Between a pool cleaner's pump chamber and its turning hose connector runs this rigid pipe, under 0.3 bar of suction and a hose pull of 100 N. Its lower end, the datum, stands in an ASA socket 37.8 mm across and 14.3 mm deep that opens to 38.1 mm and has a 0.3 mm weld ridge round its floor; inside it runs a 29 mm pipe with blades 32.4 mm across up to 23 mm, and a ring gap round that pipe must stay open to carry suction back to the chamber. At the top a 39 mm connector tail turns inside from 96 mm up, a flat 44 mm washer lies at 125.6 mm, and a nut with a 46×3 mm inside thread and 36 dents in the wall of its bore at the mouth, of 1.7 mm radius about centres on a 43.9 mm circle, stops at 115 mm. Make it for 50,000 cleaners a year, in sun and chlorine.

I keep the bore at 33 mm at the bottom, which clears the blades by 0.3 mm and leaves a 2 mm gap round the 29 mm pipe. The bore widens upward with its draft, and the outside grows from 38 to 40 mm with it, so the wall stays between 2.3 and 2.7 mm. The 100 N pull puts only 0.4 MPa into the stub.

The stub tapers from 37.7 to 38 mm over its 14 mm and is welded ultrasonically into its socket, for which ASA suits, as it does for sun.

Above 86 mm the pipe opens into a bell of 44 to 48 mm with a 39.6 mm bore, in which the tail turns with 0.6 mm of play or a little more. The bell ends in a shoulder for the nut, two turns of thread, two pips for the dents and a face for the washer. Twelve ribs let a hand hold it against the nut. They draw along the axis, and so do pipe and bell, which widen all the way up to the shoulder, so only the thread and the pips need slides.

The part in build123d (millimetres):

```python
"""Outer pipe. Stub, tapered pipe, and the ribbed bell in which the connector's tail turns.
Its lower end is z = 0. Names that end in _AT are places along the whole cleaner's tube, on which that end lies at 204."""

import math
from build123d import *

DRAFT = 0.75  # degrees, on walls along a pull
CORE_DRAFT = 0.55  # degrees, in bores
THREAD_PITCH, THREAD_DEPTH, THREAD_PLAY = 3, 0.8, 0.15
THREAD_FLANK, THREAD_ROUND = 40, 0.9  # degrees, and the crest's radius
PIP_R = 1.6
UNION_PIP_CIRCLE, UNION_PIP_LENGTH = 43.9, 1.2
COLLAR_END_AT = 198
LOCK_HEIGHT = 20
RIB_HEIGHT = 1.2
STUB_D = 37.7
STUB_LENGTH = 14
PIPE_AT = COLLAR_END_AT + LOCK_HEIGHT - STUB_LENGTH
PIPE_D, PIPE_BORE, PIPE_TOP_D, BELL_AT = 38, 33, 40, 290
BELL_D, BELL_TOP_D, BELL_LENGTH, GRIP_RIBS, GRIP_RIB_WIDTH = 44, 48, 29, 12, 6
BELL_BORE, UNION_THREAD, UNION_THREAD_LENGTH, UNION_THREAD_FROM = 39.6, 46, 10.6, 2.4
NUT_AT = BELL_AT + BELL_LENGTH
CONNECTOR_AT = 300


def slope(degrees):
    return math.tan(math.radians(degrees))


def inset(points, distance):
    """The corners of a polygon whose sides have moved inward by distance."""
    points = [Vector(p) for p in points]
    sides = [(b - a).normalized() for a, b in zip(points, points[1:] + points[:1])]
    hand = math.copysign(1, sum(a.cross(b).Z for a, b in zip(points, points[1:] + points[:1])))
    normals = [Vector(-side.Y, side.X) * hand for side in sides]
    return [p + (normals[k - 1] + normals[k]) * (distance / (1 + normals[k - 1].dot(normals[k]))) for k, p in enumerate(points)]


def rounded(corners, distance=0.0):
    """A face through (point, corner radius) pairs, inset by distance."""
    points = inset([point for point, _ in corners], distance)
    arcs = []
    for k, (point, (_, radius)) in enumerate(zip(points, corners)):
        back, on = (points[k - 1] - point).normalized(), (points[(k + 1) % len(points)] - point).normalized()
        half = math.radians(back.get_angle(on)) / 2
        reach = radius / math.tan(half)
        arcs.append([point + back * reach, point + (back + on).normalized() * (radius / math.sin(half) - radius), point + on * reach] if radius else [point])
    with BuildSketch() as sketch:
        with BuildLine():
            for arc, following in zip(arcs, arcs[1:] + arcs[:1]):
                if len(arc) > 1:
                    ThreePointArc(*arc)
                Line(arc[-1], following[0])
        make_face()
    face = sketch.face()
    return face if face.normal_at().Z > 0 else -face


def turned(profile):
    """The solid of a profile of (diameter, height) points about Z."""
    with BuildPart() as solid:
        with BuildSketch(Plane.XZ):
            Polygon(*[(d / 2, z) for d, z in profile], align=None)
        revolve(axis=Axis.Z)
    return solid.part


def grip_ribs(count, width, profile, way):
    """Ribs round Z whose backs follow a (diameter, height) profile; for their draft they narrow upward (way 1) or downward (-1)."""
    heights = [z for _, z in profile]
    with BuildPart() as ribs:
        with BuildSketch(Plane.XY.offset(min(heights) if way > 0 else max(heights))):
            with PolarLocations(max(d for d, _ in profile) / 2 - 3, count):
                Rectangle(10, width)
        extrude(amount=way * (max(heights) - min(heights)), taper=DRAFT * 2)
        add(turned(profile), mode=Mode.INTERSECT)
    return ribs.part


def thread_core(d):
    """What is left of an outside thread under its ridge."""
    return d - 2 * (THREAD_DEPTH + THREAD_PLAY)


def thread_ridge(d, outside, origin_at, start, turns, drawn=0.0):
    """The turns of a thread's ridge from the height start, for a piece whose origin lies at origin_at on the tube.
    All outside threads follow one helix along the tube, and the inside ones run between its turns."""
    root, way = (thread_core(d) / 2, 1) if outside else (d / 2, -1)
    phase = 0 if outside else THREAD_PITCH / 2 + drawn
    apex, sunk = THREAD_DEPTH + THREAD_ROUND / math.sin(math.radians(THREAD_FLANK)) - THREAD_ROUND, 0.35
    with BuildPart() as turn:
        with BuildSketch(Plane.XZ):
            add(rounded([((root - way * sunk, side * (apex + sunk) * slope(THREAD_FLANK)), 0) for side in (1, -1)] + [((root + way * apex, 0), THREAD_ROUND)]))
        sweep(path=Edge.make_helix(THREAD_PITCH, THREAD_PITCH / 2, root), is_frenet=True)
    heights = [start + k * THREAD_PITCH / 2 for k in range(round(2 * turns))]
    return [Pos(0, 0, z) * Rot(0, 0, 360 * (origin_at + z - phase) / THREAD_PITCH) * turn.part for z in heights]


def pips(circle, z, length, grown=0.0, count=2):
    """Round-nosed pips from the height z upward, or their dents."""
    with BuildPart() as ring:
        with BuildSketch(Plane.XY.offset(z)):
            with PolarLocations(circle / 2, count, start_angle=90):
                Circle(PIP_R + grown)
        extrude(amount=length, taper=DRAFT * (length > 3))
    return ring.part


bell, shoulder = BELL_AT - PIPE_AT, NUT_AT - PIPE_AT
end, floor = shoulder + UNION_THREAD_LENGTH, bell + 2.5
lean = 2 * slope(CORE_DRAFT)
crest, neck = BELL_TOP_D + 2 * RIB_HEIGHT, thread_core(UNION_THREAD)
with BuildPart() as pipe:
    add(turned([(PIPE_BORE, 0), (STUB_D - 0.8, 0), (STUB_D, 0.4), (PIPE_D, STUB_LENGTH), (PIPE_TOP_D, bell), (BELL_D - 1, bell), (BELL_D, bell + 0.6), (BELL_TOP_D, shoulder - 2.5),
                (crest, shoulder - 2), (crest, shoulder - 0.2), (crest - 0.4, shoulder), (neck, shoulder), (neck, end - 0.3), (neck - 0.6, end), (BELL_BORE + 1.4, end),
                (BELL_BORE + lean * (end - CONNECTOR_AT + PIPE_AT) - 0.05, end - 0.5), (BELL_BORE - 0.2, floor), (PIPE_BORE + lean * floor, floor)]))
    add(grip_ribs(GRIP_RIBS, GRIP_RIB_WIDTH, [(BELL_D - 2, bell + 5), (BELL_D + 0.4, bell + 5), (BELL_D + 2.6, bell + 8), (crest - 0.1, shoulder - 1.5), (BELL_D, shoulder - 1.5)], -1))
    add(thread_ridge(UNION_THREAD, True, PIPE_AT, shoulder + UNION_THREAD_FROM + 0.5, 2))
    add(pips(UNION_PIP_CIRCLE, shoulder, UNION_PIP_LENGTH))

result = pipe.part
```
